The part closes a swivelling cable elbow on a servo motor and carries the plug's threaded shell. Heights are above the motor's pad; lengths run forward from the swivel axis.

- Shell: 20.08 × 5.5 mm spigot, knurled and pressed in with sealant, axis 25 mm high, shoulder 24.5 mm forward. Behind the spigot, insert latches spread to 18.3 mm, down to 7.3 mm from the shoulder.
- Elbow: 28 mm wide, round at the back. Its joint is flat at 33.5 mm height, then curves down at 10 mm radius to a front edge about 4 mm forward.
- Elbow floor: a wedge 19 mm wide at 7.5 mm height, 15.5 mm forward, narrowing 8° a side up to 11 mm.
- Base under the elbow: held to the pad by four screws, top at 7.5 mm. Elbow and hood swivel over it.
- Two M2.5 threaded posts: 9.6 mm either side, 5 mm behind the axis, tops at 33.5 mm.
- Load: 150 N up or down, 34.5 mm forward.
- Earth must pass from shell to elbow.
- Room: 32 mm wide, 50 mm high.
- IP65; 20,000 a year.

Lid, front wall and shell socket are one die casting in zinc, which forms the curved joint and the hollow inside without cutting. A slide cores the mouth.

The socket is bored to 20 mm, a 0.08 mm press fit for the shell. It is 7.5 mm deep, 2 mm more than the spigot, so that the insert's latches can open behind the shell. The collar round it is 26 mm wide, which leaves 3 mm of wall.

The inside fits the elbow's wedge with 0.05 mm for liquid gasket. The wedge steadies the nose sideways, so two screws at the back are enough. An upward load tries to lift the hood about its rear edge, and each screw then takes 150 × (34.5 + 14) / (14 − 5) / 2 = 404 N. Under a 5 mm head that is about 31 MPa.

The screw seats lie 2.5 mm below the top, which sinks the heads. Seats and bore are cut and left bare, because paint would break the earth path. An arrow on top shows which way the plug points.

The model, in CadQuery:

```python
"""Hood."""

from math import atan2, cos, degrees, hypot, radians, sin, tan
import cadquery as cq

M2_5_CLEAR = 2.9
GLUE = 0.05
BASE_H = 7.5
MOUTH_Z, NOSE_Y, COLLAR_R = 25, -24.5, 13
ELBOW_FLOOR = 11
ROOF = 36
FLOOR_HALF, FLOOR_TAPER = 9.5, 8  # the hood seats on this wedge, which lets the base screws pass while the hood is off
ELBOW_ROWS = [  # y, half width, top and its radius, bottom and its radius
    (0, 14, 39.5, 1.2, 6, 5.5), (-4, 14, 39.5, 1.5, 5.8, 6), (-9, 14, 39.5, 2.8, 5.5, 8),
    (-14, 13.8, 39.3, 5.5, 6.5, 11), (-19, 13.3, 38.6, 9.5, 9.5, 12.2), (-23, 12.7, 37.8, 12.2, 12.2, 12.2)]
JOINT_Y, JOINT_Z, JOINT_R = -3.5, 33.5, 10
HOOD_SCREW = (9.6, 5)
HOOD_SEAT = 37
SPOT_D, SPOT_DEPTH = 5.2, 0.3  # bare seats under the screws, which earth hood and shell
SHELL_SPIGOT = 20
SHELL_SEAT = 7.5
SHELL_THROAT = 17.5


def corners(x, y):
    return [(x, y), (-x, y), (-x, -y), (x, -y)]


HOOD_SCREWS = corners(*HOOD_SCREW)[:2]


def filled(outline):
    """An outline of (radius, z) turned about z, closed along the axis."""
    points = [(0, outline[0][1]), *outline, (0, outline[-1][1])]
    return cq.Workplane("XZ").polyline(points).close().revolve(360, (0, 0, 0), (0, 1, 0))


def holes(places, d, z0, z1):
    return cq.Workplane("XY", origin=(0, 0, z0)).pushPoints(places).circle(d / 2).extrude(z1 - z0)


def elbow_section(y, half, top, top_r, bottom, bottom_r):
    """A section of the elbow, drawn flat, with -y as its height."""
    lean = tan(radians(1))
    side = [(half - lean * (MOUTH_Z - bottom), bottom), (half, MOUTH_Z), (half - lean * (top - MOUTH_Z), top)]
    outline = cq.Wire.makePolygon([*side, *[(-x, z) for x, z in side[::-1]]], close=True)
    section = cq.Face.makeFromWires(outline)
    for level, r in ((top, top_r), (bottom, bottom_r)):
        section = section.fillet2D(r, [v for v in section.Vertices() if abs(v.Center().y - level) < 1e-4])
    return section.moved(cq.Location((0, 0, -y))).outerWire()


def at_nose(shape):
    """Turn a shape's z axis out of the mouth."""
    return shape.rotate((0, 0, 0), (1, 0, 0), 90).translate((0, NOSE_Y, MOUTH_Z))


def hood_plan(r, z):
    """The inside of the hood from below: round at the back, square toward the mouth."""
    front, corner = -(r + 6), r - 5
    return (
        cq.Workplane("XY", origin=(0, 0, z))
        .moveTo(r, 0)
        .threePointArc((0, r), (-r, 0))
        .lineTo(-r, front + corner)
        .tangentArcPoint((-r + corner, front), relative=False)
        .lineTo(r - corner, front)
        .tangentArcPoint((r, front + corner), relative=False)
        .close()
        .val()
    )


def elbow_shape():
    """Elbow and hood as one: round at the back, flowing into the collar."""
    sections = [elbow_section(*row) for row in ELBOW_ROWS]
    elbow = cq.Workplane(obj=cq.Solid.makeLoft(sections)).rotate((0, 0, 0), (1, 0, 0), 90)
    half_section = cq.Sketch().face(sections[0]).push([(20, 25)]).rect(40, 50, mode="i")
    back = cq.Workplane("XZ").placeSketch(half_section).revolve(180, (0, 0, 0), (0, 1, 0))
    return elbow.union(back).cut(cq.Workplane("XY").rect(80, 80).extrude(BASE_H))


def behind_joint():
    """What lies under and behind the curved joint between elbow and hood."""
    return (
        cq.Workplane("YZ", origin=(-40, 0, 0))
        .polyline([(JOINT_Y - 0.8, 0), (40, 0), (40, JOINT_Z), (JOINT_Y, JOINT_Z)])
        .close()
        .extrude(80)
        .edges("|X")
        .edges(cq.selectors.NearestToPointSelector((0, JOINT_Y, JOINT_Z)))
        .fillet(JOINT_R)
    )


def hood_room():
    """The inside of the hood, round a land for each screw."""
    waist = FLOOR_HALF + GLUE - (ELBOW_FLOOR - BASE_H) * tan(radians(FLOOR_TAPER))
    rows = ((FLOOR_HALF + GLUE, BASE_H), (waist, ELBOW_FLOOR), (waist - 0.4, JOINT_Z + 0.3), (waist - 1.5, ROOF))
    room = cq.Workplane(obj=cq.Solid.makeLoft([hood_plan(r, z) for r, z in rows], True))
    land = filled([(3.2, JOINT_Z), (3.5, ROOF + 1)])
    for x, y in HOOD_SCREWS:
        room = room.cut(land.translate((x, y, 0)))
    return room


def hood_throat():
    """The cored way to the contacts; its mouth is bored for the shell."""
    seat = SHELL_SPIGOT / 2 - 0.3
    return at_nose(filled([(seat, 0), (seat - 0.15, 0.3 - SHELL_SEAT), (SHELL_THROAT / 2, 0.3 - SHELL_SEAT), (SHELL_THROAT / 2 - 0.6, NOSE_Y + 10)]))


def screw_seat(x, y):
    """A slot from the screw outward, widening upward."""
    return (
        cq.Workplane("XY", origin=(0, 0, HOOD_SEAT + SPOT_DEPTH))
        .moveTo(1.3 * x, 1.3 * y)
        .slot2D(0.6 * hypot(x, y) + 5.3, 5.3, degrees(atan2(y, x)))
        .extrude(3, taper=-3)
    )


def polar(r, angle):
    return (r * cos(radians(angle)), r * sin(radians(angle)))


def arc_slot(r, width, start, size, z, height):
    """A round-ended slot along an arc about z."""
    inner, outer = r - width / 2, r + width / 2
    middle, end = start + size / 2, start + size
    return (
        cq.Workplane("XY", origin=(0, 0, z))
        .moveTo(*polar(outer, start))
        .threePointArc(polar(outer, middle), polar(outer, end))
        .tangentArcPoint(polar(inner, end), relative=False)
        .threePointArc(polar(inner, middle), polar(inner, start))
        .tangentArcPoint(polar(outer, start), relative=False)
        .close()
        .extrude(height)
    )


def hood_casting():
    top = ELBOW_ROWS[0][2]
    collar = at_nose(filled([(COLLAR_R - 0.4, 0), (COLLAR_R, -0.4), (COLLAR_R, -2.2)]))
    arrow = (  # the arrow that shows the way of the plug
        cq.Workplane("XY", origin=(0, 0, top - 0.3))
        .polyline([(0, NOSE_Y + 2.5), (2.6, -9), (-2.6, -9)])
        .close()
        .extrude(-2)
    )
    casting = elbow_shape().union(collar).union(arrow)
    casting = casting.cut(behind_joint()).cut(hood_room()).cut(hood_throat())
    for p in HOOD_SCREWS:  # screw seats, open to the sides
        casting = casting.cut(screw_seat(*p))
    casting = casting.cut(holes(HOOD_SCREWS, M2_5_CLEAR, JOINT_Z - 3, HOOD_SEAT + SPOT_DEPTH))
    for angle in (90 - 37, 90 + 13):  # two slots at the back
        casting = casting.cut(arc_slot(11.2, 1.8, angle, 24, top - 2, 2))
    return casting


shell_bore = cq.Workplane("XZ", origin=(0, NOSE_Y, MOUTH_Z)).circle(SHELL_SPIGOT / 2).extrude(-SHELL_SEAT)

result = (
    hood_casting()
    .cut(shell_bore)
    .cut(holes(HOOD_SCREWS, SPOT_D, HOOD_SEAT, HOOD_SEAT + SPOT_DEPTH))
)
```
